- Seals a small battery hatch in the back of an indoor robot against dust and dripping water.
- Lies between two flat, powder-coated steel plates, each 4 mm thick.
- The hatch plate measures 80 × 132 mm with 4 mm corners. The opening behind it is 66 × 108 mm, also with 4 mm corners, on the same centre.
- Four M4 screws pass through the joint at x = ±26, y = ±60 mm from that centre, and close it to a gap of 1.6 mm.
- The hatch is opened whenever the batteries are changed, and the seal must survive that.
- Yearly need: 300.

Two flat faces and a hatch that is opened again call for a loose, flat seal rather than a bead of sealant. EPDM sheet springs back after it is released, and a steel-rule die cuts the whole outline in one stroke.

I take 2 mm sheet: closed to 1.6 mm it is squeezed by 20 %, which leaves some give for slightly uneven plates.

The outside follows the hatch and the window follows the opening, so nothing sticks out or hangs into the access. This leaves a band 7 mm wide along the sides and 12 mm at the ends. The screws pass through the wider ends. Their Ø4.5 mm holes lie in the middle of the band, with 3.75 mm of rubber on either side, and they also locate the gasket while the hatch is fitted.

CAD program (FreeCAD, mm):

```python
"""Hatch gasket."""

import FreeCAD as App
import Part
from FreeCAD import Vector

CLEARANCE = {3: 3.4, 4: 4.5, 5: 5.5, 6: 6.6, 8: 9, 10: 11, 16: 18}
GASKET = 2
HATCH = (80, 132)
HATCH_WINDOW = (66, 108)
HATCH_SCREWS = [(x, y) for x in (-26, 26) for y in (-60, 60)]
HATCH_GASKET = dict(outside=(*HATCH, 4), window=(*HATCH_WINDOW, 4), holes=HATCH_SCREWS, screw=4)


def rounded_rectangle(width, height, radius):
    """A centred rectangular face with round corners."""
    x, y = width / 2, height / 2
    cx, cy = x - radius, y - radius
    up = Vector(0, 0, 1)
    return Part.Face(Part.Wire([
        Part.makeLine(Vector(-cx, -y, 0), Vector(cx, -y, 0)),
        Part.makeCircle(radius, Vector(cx, -cy, 0), up, 270, 360),
        Part.makeLine(Vector(x, -cy, 0), Vector(x, cy, 0)),
        Part.makeCircle(radius, Vector(cx, cy, 0), up, 0, 90),
        Part.makeLine(Vector(cx, y, 0), Vector(-cx, y, 0)),
        Part.makeCircle(radius, Vector(-cx, cy, 0), up, 90, 180),
        Part.makeLine(Vector(-x, cy, 0), Vector(-x, -cy, 0)),
        Part.makeCircle(radius, Vector(-cx, -cy, 0), up, 180, 270),
    ]))


def cover_outline(seal):
    """The cover that lies on a gasket."""
    outline = rounded_rectangle(*seal["outside"])
    for x, y in seal["holes"]:
        hole = Part.makeCircle(CLEARANCE[seal["screw"]] / 2, Vector(x, y, 0))
        outline = outline.cut(Part.Face(Part.Wire(hole)))
    return outline


seal = HATCH_GASKET

profile = cover_outline(seal).cut(rounded_rectangle(*seal["window"]))

result = profile.extrude(Vector(0, 0, GASKET))
Part.show(result)
```
